- Job: hold a loose steel bottle cap by magnet inside the mouth of a crimping bell, guide the bell as it slides, and push the finished cap out as the bell returns.
- Datum: the foot face, z = 0, with z up.
- The cap hangs against the foot.
- A 6 x 3 mm disc magnet sits at the foot. The cap must not strike it.
- The steel bell has an 8.2 mm bore. It covers z = 4.5 to 30.2 at rest and slides 21 mm down.
- The upper end is held for good in a moulded plastic socket, 7.95 mm across, from z = 30.2 to 42.2.
- Loads: the weight of the tool, about 5 N, and the push that frees a cap.
- Splashed with beer and rinsing water.
- 100,000 a year.

A straight pin does all three jobs. At 8 mm it has 0.2 mm of play in the bell and 0.05 mm of interference in the socket. The length of 42.2 mm fills the socket to its floor.

It is cold headed from C10C, which suits the volume and needs no machining, then nickel plated against beer and water. A knurl rolled on the upper end adds grip in the plastic, and a 0.7 mm chamfer leads it in.

The magnet's pocket is 6.2 mm across, which leaves 0.1 mm all round for glue. It is 3.3 mm deep, so the magnet lies 0.3 mm below the face and the steel rim takes the knocks. That rim is 0.9 mm thick. The pocket lies along the axis, so the heading punch can form it.

The model, in CadQuery:

```python
"""Plunger."""

import cadquery as cq

CARRIAGE_DROP = 38.5
DECK_Z = 8.7
COLLAR_H = 3
SLEEVE_H = 12
BLOCK_Z = 8.75
CAP_H = 6
BELL_DROP = 51
BREAK = 0.7
PLUNGER_D = 8
SOCKET_DEPTH = 12
MAGNET_D, MAGNET_H, GLUE, MAGNET_SUNK = 6, 3, 0.2, 0.3
COLLAR_Z = DECK_Z + COLLAR_H
SPRING_ROOM = CARRIAGE_DROP - COLLAR_Z - BLOCK_Z
POST_H = SPRING_ROOM - SLEEVE_H
PLUNGER_L = BELL_DROP - CAP_H - BLOCK_Z - POST_H + SOCKET_DEPTH

plunger = (
    cq.Workplane("XY")
    .circle(PLUNGER_D / 2)
    .extrude(PLUNGER_L)        # knurled where the socket grips it; the knurl is not drawn
    .edges(">Z")
    .chamfer(BREAK)
    .faces("<Z")
    .workplane()
    .hole(MAGNET_D + GLUE, MAGNET_H + MAGNET_SUNK)
)

result = plunger
```
